Between the shoulder and the elbow of a robot arm, one piece has to carry the load and hide the cables. Lengths count from the shoulder axis, heights from the link's underside.

- The shoulder collar ends in a face at 125, with a tongue 35 long. The elbow collar faces it at 288, with a tongue 32 long. Both tongues are 108.9 wide and 68.9 high with 6.5 mm corners, centred at height 40.
- The collars are about 120 × 80 at their faces.
- Each tongue has M6 threads in both sides, at heights 17 and 63: at 142 and at 273.
- A 25 mm cable bundle dives in from above between 165 and 200, and hands need to reach it.
- A plate on top is held by four M4 screws at 210 and 246, 44 to each side of the middle.
- The tool pushes up with 1,500 N, 710 out or, with the elbow bent, 342 to the side.
- Two a year.

A closed box section is stiff in bending and twist, and it can be bought. The link is a 163 mm length of 120 × 80 × 6 mm tube in 6061-T6, sawn and then milled at its mouths and on top.

Each mouth is milled to 109 × 69 mm, 36 deep. That takes 0.5 mm off each wall and gives the tongues 0.1 mm of play. The tube's ends can then bear on the collars' faces. Eight countersunk holes keep the M6 heads flush.

The hatch on top is 72 × 64 mm, from 164 to 236, with 10 mm corners. It is the weak section: with the arm straight, 1,500 N × 0.546 m = 819 N m gives about 24 MPa there. With the elbow bent, a twist of 513 N m also bends the strips beside the hatch, which is to be tested. The 6 mm wall also holds the plate's M4 threads. All round the hatch, the edges are rounded to 1 mm, above and below: the cables pass only 1 mm from the one at 164, where a square edge could chafe them, and hands reach in.

The part in build123d (millimetres):

```python
"""First link tube."""

from types import SimpleNamespace as Sizes
from build123d import *

LINK_1 = 368  # shoulder axis to elbow axis
AHEAD, SHOULDER_ANGLE, ELBOW_ANGLE = 270, -45, 0
CLEARANCE = {3: 3.4, 4: 4.5, 5: 5.5, 6: 6.6, 8: 9, 10: 11}
SUNK_HEAD = {4: (8.96, 2.5), 5: (11.2, 3), 6: (13.44, 4), 8: (17.92, 5)}  # ISO 10642: head, key
SKIM = 0.5
SHOULDER = Sizes(
    name="Shoulder", d=264, length=346, foot_d=276, step_z=84, hub_top=331, plate_z=326,
    hub_bore=230, spigot_d=232, cap_room=None,
    bearing=(180, 240, 25), bearing_z=42, c_ring=(246, 5, 14), shoulder_d=196, shoulder_h=6,
    screw=6, screw_length=20, grip=8.5, cap_pcd=248,
    clamp_screw=6, outer_pcd=258, outer_length=20, outer_grip=9, notch_d=232, inner_pcd=168, inner_length=30, inner_ring_h=18,
    stand_d=156, stand_pilot=110, neck_d=118, column_d=110, lead_z=86,
    core=(102, 242), yoke_d=134, pole_w=11, coil_end=14, shoe_h=3,
    gap_d=208, magnet_t=2.5, rotor=(98, 246), rotor_d=228, seat_top=142,
    output=(8, 190), band_dog=180, band_worm=5, index=263)
ELBOW = Sizes(
    name="Elbow", d=160, length=158, foot_d=160, step_z=39, hub_top=130, plate_z=143,
    hub_bore=130, spigot_d=132, cap_room=120,
    bearing=(110, 135, 12), bearing_z=12, c_ring=(139, 4, 7), shoulder_d=118, shoulder_h=4,
    screw=5, screw_length=16, grip=5.5, cap_pcd=146,
    clamp_screw=4, outer_pcd=146, outer_length=20, notch_d=132, inner_pcd=102, inner_length=20, inner_ring_h=11,
    stand_d=84, stand_pilot=50, neck_d=78, column_d=72, lead_z=40,
    core=(48, 111), yoke_d=80, pole_w=7, coil_end=6, shoe_h=1.5,
    gap_d=120, magnet_t=3, rotor=(46, 113), rotor_d=135, seat_top=113,
    output=(6, 70), band_dog=-37, band_worm=44, index=315)
MOTOR_BORE = 36
BASE_T = 8
COVER_HOLES = [(x, y) for x in (210, 246) for y in (-44, 44)]
TUBE_W, TUBE_H, TUBE_WALL, TUBE_R = 120, 80, 6, 2
MOUTH_W, MOUTH_H, MOUTH_DEPTH = TUBE_W - 2 * (TUBE_WALL - SKIM), TUBE_H - 2 * (TUBE_WALL - SKIM), 36  # milled to fit the tongues
TONGUE_R = 6.5
SIDE_SCREW_SPAN = 46
BIG_COLLAR = Sizes(d=278, bore=216, face=125, tongue=35, screw_x=142, output=SHOULDER.output, duct=None)
SMALL_COLLAR = Sizes(d=164, bore=126, face=80, tongue=32, screw_x=95, output=ELBOW.output, duct=MOTOR_BORE)
HATCH_X, HATCH_W, HATCH_R = (164, 236), 64, 10
HATCH_EDGE = 1  # rounds the hatch's edges, above and below, for the cables and for hands
OUTLET_AT, OUTLET_D = (228, -32), 20  # only for the arm's second tube, which isn't built here
LINK_1_Z = BASE_T + SHOULDER.length
ELBOW_Z = LINK_1_Z + TUBE_H
DOWN = (Align.CENTER, Align.CENTER, Align.MAX)


def facing(way, points):
    """Places whose z looks out of a face along way."""
    return [Location(Plane(p, z_dir=way)) for p in points]


def on_top(z, spots):
    return [Pos(x, y, z) for x, y in spots]


def on_sides(half_width, spots):
    """Places at each (x, z) on both side faces."""
    return [place for side in (1, -1) for place in facing((0, side, 0), [(x, side * half_width, z) for x, z in spots])]


def drill(places, d, depth, point=False):
    with Locations(*places):
        Cylinder(d / 2, depth, align=DOWN, mode=Mode.SUBTRACT)
    if point:
        with Locations(*[p * Pos(0, 0, -depth) for p in places]):
            Cone(0, d / 2, 0.3 * d, align=DOWN, mode=Mode.SUBTRACT)


def countersink(places, d):
    with Locations(*places):
        Cone(0, d / 2, d / 2, align=DOWN, mode=Mode.SUBTRACT)


def sunk_hole(places, size, through):
    drill(places, CLEARANCE[size], through)
    countersink(places, SUNK_HEAD[size][0])


def side_spots(*xs):
    return [(x, TUBE_H / 2 + s * SIDE_SCREW_SPAN / 2) for x in xs for s in (-1, 1)]


TUBE_1 = Sizes(start=BIG_COLLAR.face, end=LINK_1 - SMALL_COLLAR.face, screws=(BIG_COLLAR.screw_x, LINK_1 - SMALL_COLLAR.screw_x))
HEADING = AHEAD + SHOULDER_ANGLE
ARM = Rot(0, 0, HEADING)
FOREARM = ARM * Pos(LINK_1, 0, 0) * Rot(0, 0, ELBOW_ANGLE)
SHOULDER.fixed, SHOULDER.turning = Pos(0, 0, BASE_T), ARM * Pos(0, 0, BASE_T)
ELBOW.fixed, ELBOW.turning = ARM * Pos(LINK_1, 0, ELBOW_Z), FOREARM * Pos(0, 0, ELBOW_Z)
t = TUBE_1

with BuildPart() as tube:
    with BuildSketch(Plane.YZ.offset(t.start)):
        with Locations((0, TUBE_H / 2)):
            RectangleRounded(TUBE_W, TUBE_H, TUBE_R)
            Rectangle(TUBE_W - 2 * TUBE_WALL, TUBE_H - 2 * TUBE_WALL, mode=Mode.SUBTRACT)
    extrude(amount=t.end - t.start)
    with BuildSketch(Plane.YZ.offset(t.start), Plane.YZ.offset(t.end - MOUTH_DEPTH)):
        with Locations((0, TUBE_H / 2)):
            RectangleRounded(MOUTH_W, MOUTH_H, TONGUE_R)
    extrude(amount=MOUTH_DEPTH, mode=Mode.SUBTRACT)
    sunk_hole(on_sides(TUBE_W / 2, side_spots(*t.screws)), 6, TUBE_WALL)
    if t is TUBE_1:
        with BuildSketch(Plane.XY.offset(TUBE_H)):
            with Locations((sum(HATCH_X) / 2, 0)):
                RectangleRounded(HATCH_X[1] - HATCH_X[0], HATCH_W, HATCH_R)
        extrude(amount=-TUBE_WALL, mode=Mode.SUBTRACT)
        hatch = tube.edges().filter_by_position(Axis.X, HATCH_X[0] - 1, HATCH_X[1] + 1).filter_by_position(Axis.Y, -HATCH_W / 2 - 1, HATCH_W / 2 + 1)
        fillet(hatch.filter_by(Axis.Z, reverse=True), HATCH_EDGE)  # all but the upright edges in its corners
        drill(on_top(TUBE_H, COVER_HOLES), 4, TUBE_WALL)
    else:
        drill(on_top(TUBE_H, [OUTLET_AT]), OUTLET_D, TUBE_WALL)

result = tube.part
```
